- Sits on the end of a moving neck in a cylinder's slot and parts two bands as it travels: the inner one toward the bore, the outer one away from it.
- Datum: neck centre, y along travel; x from the bore's axis.
- Neck: 2.2 mm thick, end face at y 20. It has an L-slot: 5 mm wide (x 10.5 to 15.5) for 2 mm, then 7 mm wide (x 8.5 to 15.5) for 3 mm, with fully rounded ends. The part must fit here without tools.
- Cylinder slot: 3 mm at its narrowest; 6.6 mm wide from x 14.5 to the cylinder's face at x 17.
- Inner band: outer side from x 11.1 at y 41 to x 6.3 at y 23, with a 25 mm bend radius.
- Outer band: 6.2 mm wide, underside from x 14.5 at y 45 to x 19.6 at y 23, with a 55 mm bend radius. Beyond x 17.5 it runs between walls 6.8 mm apart, with corners of 2.6 mm radius at the neck's end.
- Push: about 8 N outward from the inner band. Up to 3 m/s.
- Make 3,000 a year.

Both bands slide over this piece at speed, so it is acetal, which is slippery and springy enough to snap in. It is moulded with the parting in its middle plane.

The body is a wedge 2.2 mm thick, 0.4 mm clear each side in the slot. Its flanks follow the two bands' ramps, 0.15 mm inside their paths, and end in a rounded tip at y 38. A thinned nose leads it into the slot.

On the outer flank a saddle 6 mm wide and 1.2 mm thick carries the steel band, which would otherwise ride on a 2.2 mm edge. The saddle also steadies the piece between the 6.8 mm walls.

Two fingers enter the L-slot. A stiff 2 mm key takes the 8 N push. Beside it, a 1.8 mm snap arm hooks 0.5 mm behind the throat. The arm is rooted 4.5 mm inside the wedge, which makes it 6.65 mm long to the barb: strain 1.5 × 1.8 × 0.5 / 6.65² = 3%, acceptable for one snap.

The part in FreeCAD (millimetres):

```python
"""Deflector. A wedge on the neck's end: one flank turns the sealing band in, the other lifts the cover band."""

import math
import FreeCAD as App
import Part
from FreeCAD import Vector

LEAD = 0.3  # the nose thins by this much on each side
ROOT_R = 0.4  # at the snap arm's root
BORE = 18  # the cylinder's bore; the sealing band's inner side lies flush with it
RECESS_X = 13.5
SIDE_X = 33  # well outside the part; sizes the cuts
BAND_PLAY = 0.15
BAND_FOOT, BAND_LIFT, BAND_ANGLE, BAND_R = 41, 4.8, 15, 25  # the sealing band's ramp
BAND_SLOPE = math.tan(math.radians(BAND_ANGLE))
BAND_KNEE = BAND_FOOT - BAND_LIFT / BAND_SLOPE
SEAL_TOP = 11.1
STRIP_T = 1
COVER_FOOT, COVER_LIFT, COVER_ANGLE, COVER_R = 45, 5.1, 13, 55  # the cover band's ramp
COVER_SLOPE = math.tan(math.radians(COVER_ANGLE))
COVER_KNEE = COVER_FOOT - COVER_LIFT / COVER_SLOPE
COVER_X = RECESS_X + STRIP_T
NECK_T = 2.2
NECK_L = 40
FORK_X, FORK_W, FORK_THROAT = 13, 5, 2  # a deflector snaps into an L-slot in each end of the neck
CATCH_L = 3
DEFLECTOR_TIP, DEFLECTOR_TIP_R, DEFLECTOR_NOSE = 38, 2, 2  # the nose leads it into the slot
SADDLE_W, SADDLE_T, SADDLE_END, SADDLE_CORNER = 6, 1.2, 35, 2.5  # carries the cover band, and holds the deflector between the 6.8 mm walls
ARM_T, ARM_ROOT, ARM_RELIEF, ARM_PLAY = 1.8, 4.5, 1, 0.1  # a snap arm on the bore's side, rooted inside the deflector
KEY_T = FORK_W - 2 * ARM_PLAY - ARM_T - ARM_RELIEF  # a stiff key beside it takes the push of the sealing band
BARB, BARB_PLAY, BARB_R, ARM_TIP = 0.5, 0.15, 0.2, 0.5


def prism(points, height):
    """An upright prism, centred on the XY plane."""
    corners = [Vector(x, y, -height / 2) for x, y in points]
    return Part.Face(Part.makePolygon(corners + corners[:1])).extrude(Vector(0, 0, height))


def round_corners(solid, points, radius):
    """Fillets the upright edges that stand at the points."""
    edges = [e for e in solid.Edges
             if any(e.CenterOfMass.distanceToPoint(Vector(x, y, 0)) < 1e-4 for x, y in points)]
    return solid.makeFillet(radius, edges)


def deflector_wedge(height):
    """Its flanks follow the two bands' bends."""
    inner, outer = SEAL_TOP - BAND_LIFT + BAND_PLAY, COVER_X + COVER_LIFT - BAND_PLAY
    points = [(outer, 0), (outer, COVER_KNEE), (outer - (DEFLECTOR_TIP - COVER_KNEE) * COVER_SLOPE, DEFLECTOR_TIP),
              (inner + (DEFLECTOR_TIP - BAND_KNEE) * BAND_SLOPE, DEFLECTOR_TIP), (inner, BAND_KNEE), (inner, 0)]
    wedge = prism(points, height)
    for corners, radius in ((points[1:2], COVER_R - BAND_PLAY), (points[4:5], BAND_R - (SEAL_TOP - BORE / 2) / 2), (points[2:4], DEFLECTOR_TIP_R)):
        wedge = round_corners(wedge, corners, radius)
    return wedge.cut(Part.makeBox(2 * SIDE_X, NECK_L, height, Vector(-SIDE_X, -NECK_L / 2, -height / 2)))


back = NECK_L / 2
flank, catch, tip = FORK_W / 2 - ARM_PLAY, -FORK_THROAT - BARB_PLAY, ARM_TIP - FORK_THROAT - CATCH_L
arm = [(flank - ARM_T, ARM_ROOT), (flank - ARM_T, tip), (flank - 2 * ARM_PLAY, tip), (FORK_W / 2 + BARB, catch - BARB_PLAY), (FORK_W / 2 + BARB, catch), (flank, catch), (flank, ARM_ROOT)]
key = [(flank - KEY_T, 0), (flank - KEY_T, tip), (flank - BARB, tip), (flank, tip + 2 * BARB), (flank, 0)]

# the relief around the arm
left, right = FORK_X - flank - ARM_RELIEF, FORK_X - flank + ARM_T + ARM_RELIEF
corners = [(left, back - ARM_ROOT), (right, back - ARM_ROOT), (right, back + ARM_ROOT), (left, back + ARM_ROOT)]
relief = round_corners(prism(corners, NECK_T), corners, ROOT_R)

deflector = deflector_wedge(NECK_T).cut(relief)
deflector = deflector.fuse([prism([(FORK_X - x, back + y) for x, y in arm], NECK_T),
                            prism([(FORK_X + x, back + y) for x, y in key], NECK_T)]).removeSplitter()
deflector = round_corners(deflector, [(FORK_X - flank, back + ARM_ROOT), (FORK_X - flank + ARM_T, back + ARM_ROOT)], ROOT_R)
deflector = round_corners(deflector, [(FORK_X - flank, back + catch)], BARB_R)

# the saddle, along the outer flank
wedge = deflector_wedge(SADDLE_W)
saddle = wedge.common(Part.makeBox(SIDE_X, SADDLE_END, SADDLE_W, Vector(0, 0, -SADDLE_W / 2)))
saddle = saddle.cut(wedge.translated(Vector(-SADDLE_T, 0, 0)))
deflector = deflector.fuse(saddle).removeSplitter()

# the saddle's corners, and the nose
side = [(0, NECK_T / 2), (back, NECK_T / 2), (back + SADDLE_CORNER, SADDLE_W / 2), (SADDLE_END - SADDLE_CORNER, SADDLE_W / 2),
        (SADDLE_END, NECK_T / 2), (DEFLECTOR_TIP - DEFLECTOR_NOSE, NECK_T / 2), (DEFLECTOR_TIP, NECK_T / 2 - LEAD)]
profile = [Vector(0, y, -z) for y, z in side] + [Vector(0, y, z) for y, z in side[::-1]]
envelope = Part.Face(Part.makePolygon(profile + profile[:1])).extrude(Vector(SIDE_X, 0, 0))

result = deflector.common(envelope).removeSplitter()
Part.show(result)
```
